Every running wheel on a rail-guided machine sits on a cantilevered M6 screw. Between the wheel's bearing and the block that the screw enters goes a spacer, the subject of this brief.

Requirements, measured from the face of the bearing's inner ring:
- The bearing is a 626: 6 mm bore, inner ring 10.2 mm outside. Only the inner ring may be touched.
- The widest wheel's rim reaches 5 mm back toward the block and must not rub on it.
- The wheel has a 16 mm hole around the spacer.
- The M6 screw passes through and is drawn to 5 kN. Its hole in the block is up to 7.5 mm wide.
- The wheel carries up to 85 N, so the overhang should be short.
- One spacer for all wheel types; 6,600 a year.

Length is the only real decision. The widest rim reaches back 5 mm, so 6 mm leaves 1 mm of air and adds no more overhang than that.

The outside is 10 mm, just under the inner ring's 10.2 mm, so the spacer can't drag on the seal or the outer ring. The bore is 6.2 mm for the M6 screw. After the 0.3 mm chamfer the smallest contact, round a 7.5 mm hole, is a ring from 7.5 to 9.4 mm, which is 25 mm². At 5 kN that is 200 MPa, under the 275 MPa yield of aluminium 6061-T6, so steel isn't needed.

With 6,600 a year of one plain round shape, it is turned from bar and faced to length. Using the same spacer under every wheel keeps it to one part number.

The part in CadQuery (millimetres):

```python
"""Wheel spacer."""

import cadquery as cq

SPACER_D = 10
SPACER_L = 6
AXLE_HOLE = 6.2

result = (
    cq.Workplane("XY")
    .circle(SPACER_D / 2)
    .extrude(SPACER_L)
    .edges("%CIRCLE")
    .chamfer(0.3)
    .faces(">Z")
    .workplane()
    .hole(AXLE_HOLE)
)
```
